Two round tubes tie the side frames of a test trolley together. At one end of each tube, this part gives the frame's bolt something to pull on.

- The tube is steel, 40 mm outside and 36 mm inside. It stops 4 mm short of the frame's flat inner face.
- The part bears on that face and stays in the tube for good.
- An M12 bolt comes through the frame on the tube's axis and reaches 21 mm past the face.
- It takes the bolt's full tightening force, and the knocks of a trolley of about 160 kg pushed by hand.
- The tube's inside should stay closed at this end.
- Four are needed a year.

A tube wall of 2 mm can't hold an M12 thread, so the end needs a solid core. I turn it from S235 bar, which welds to the tube without trouble.

The diameter is 35.6 mm, 0.2 mm clear all round, so it slides in without fitting. Of its 40 mm length, 36 lie in the tube and 4 stand out to meet the frame. That step also gives the weld a corner to lie in.

The M12 thread is 28 mm deep for a bolt that enters by 21 mm, so the bolt can't bottom before it clamps. The tap drill ends about 5 mm before the far face, which keeps the tube closed. Both rims have a 1 mm chamfer, for entry at one end and a clean seat at the other.

The part in CadQuery (millimetres):

```python
"""Short plug."""

from math import radians, tan
import cadquery as cq

COARSE = {12: 1.75}  # ISO 261 pitches
DRILL_POINT = 118
PLUG_D = 35.6
SHORT_PLUG = 40

length = SHORT_PLUG
d, depth = 12, 28

# threads at their major diameter, blind holes with the drill's point
r = d / 2
pitch = COARSE[d]
core_r = r - pitch / 2
core = depth + 2 * pitch
point = core_r / tan(radians(DRILL_POINT / 2))

hole = (
    cq.Workplane("XZ")
    .polyline([(0, 0), (r, 0), (r, depth), (core_r, depth), (core_r, core), (0, core + point)])
    .close()
    .revolve(360, (0, 0), (0, 1))
)

plug = (
    cq.Workplane("XY")
    .circle(PLUG_D / 2)
    .extrude(length)
    .edges("%CIRCLE")
    .chamfer(1)
    .cut(hole)
)

result = plug
```
